Two of these wheels serve in each micro servo, as the large halves of its first two compound gears; 400,000 a year.

- In the first place a 7-tooth pinion drives it at 5.55 mm centres, in the second an 8-tooth one at 5.65 mm. Both are module 0.3, 20 degrees, shift +0.55, thinned by 0.02 mm.
- Each stage must reduce by at least 3.7.
- The wheel carries a hardened 8-tooth pinion of the same tooth form, whose end is cut down to 2.8 mm over the tips. It must pass on up to 39 mN m without slipping.
- The case is 10.2 mm wide inside, and each wheel has 1.1 mm of height, running gaps included.
- Greased, sealed from water, up to 5,400 rpm.

Thirty teeth give 4.3 and 3.75 to 1, and with a shift of -0.55 the wheel is 9.27 mm over its tips, nearly 0.5 mm clear of each case wall. The shift cancels the pinion's, so it runs at the pitch distance in the first place and 0.05 mm closer in the second. Thinning the teeth by 0.04 mm leaves backlash in both.

The tooth load is at most 39 / 4.5 = 8.7 N, so a 0.8 mm face in brass is enough, and 0.3 mm of the height stays free as running gap.

The pinion sits in a toothed hole, 0.02 mm tight. Its eight teeth bite about 0.24 mm deep, so 39 mN m presses on some 1.5 mm² at roughly 20 MPa. A round hole would rely on friction over only 0.8 mm of length.

Both faces are flat: the blank is stamped from sheet, the hole broached, and the teeth hobbed.

The part in CadQuery (millimetres):

```python
"""Brass wheel."""

import math
import cadquery as cq

STAGES = [(0.3, 7, 30, 0.8), (0.3, 8, 30, 0.8), (0.3, 8, 30, 1.2), (0.3, 8, 30, 2.7)]
PRESSURE_ANGLE, PINION_SHIFT = 20, 0.55
WHEEL_SHIFT = -PINION_SHIFT  # the shifts cancel, so the gears run on their pitch circles in the first place; in the second they stand 0.05 closer
PINION_BACKLASH, WHEEL_BACKLASH = 0.02, 0.04
TOPPING = 0.15  # modules taken off a pinion's tips to keep a land
STUB_D, WHEEL_HOLE_D = 2.8, 2.3  # tip of a pinion's shortened teeth, and the narrowest width of the toothed hole in its wheel where they sit
PRESS = 0.02


def polar(radius, degrees):
    return radius * math.cos(math.radians(degrees)), radius * math.sin(math.radians(degrees))


def tip_diameter(module, teeth, shift):
    return module * (teeth + 2 + 2 * shift - 2 * TOPPING * (shift > 0))


def tooth_flank(module, teeth, shift, thinner, root_d=None, tip_d=None):
    """One flank of an involute tooth from root to tip, as radii and degrees from the tooth's middle."""
    angle = math.radians(PRESSURE_ANGLE)
    base = module * teeth / 2 * math.cos(angle)
    root = (root_d or module * (teeth - 2.5 + 2 * shift)) / 2
    tip = (tip_d or tip_diameter(module, teeth, shift)) / 2
    involute = lambda a: math.tan(a) - a
    half = (math.pi / 2 + 2 * shift * math.tan(angle) - thinner / module) / teeth + involute(angle)
    start = max(base, root)
    radii = [root] * (root < base) + [start, (start + tip) / 2, tip]
    return [(r, math.degrees(half - involute(math.acos(min(base / r, 1))))) for r in radii]


def toothed(teeth, flank):
    """The outline of a spur gear, with a tooth on +x."""
    pitch, (root, root_half), tip = 360 / teeth, flank[0], flank[-1][0]
    gear = cq.Workplane("XY").moveTo(*polar(root, -root_half))
    for middle in (k * pitch for k in range(teeth)):
        rising = [polar(r, middle - half) for r, half in flank]
        falling = [polar(r, middle + half) for r, half in reversed(flank)]
        if len(flank) > 3:
            gear = gear.lineTo(*rising[1])
        gear = (
            gear.threePointArc(*rising[-2:])
            .threePointArc(polar(tip, middle), falling[0])
            .threePointArc(*falling[1:3])
        )
        if len(flank) > 3:
            gear = gear.lineTo(*falling[3])
        gear = gear.threePointArc(polar(root, middle + pitch / 2), polar(root, middle + pitch - root_half))
    return gear.close()


def socket_flank(number):
    """The toothed hole of wheel 1, 2 or 3, a press fit on its pinion's shortened teeth."""
    module, teeth, _, _ = STAGES[number]
    return tooth_flank(module, teeth, PINION_SHIFT, PINION_BACKLASH + PRESS, WHEEL_HOLE_D, STUB_D - PRESS)


number = 1

module, _, teeth, face = STAGES[number - 1]
gear = toothed(teeth, tooth_flank(module, teeth, WHEEL_SHIFT, WHEEL_BACKLASH)).extrude(face)
socket = toothed(STAGES[number][1], socket_flank(number)).extrude(face)

result = gear.cut(socket)
```
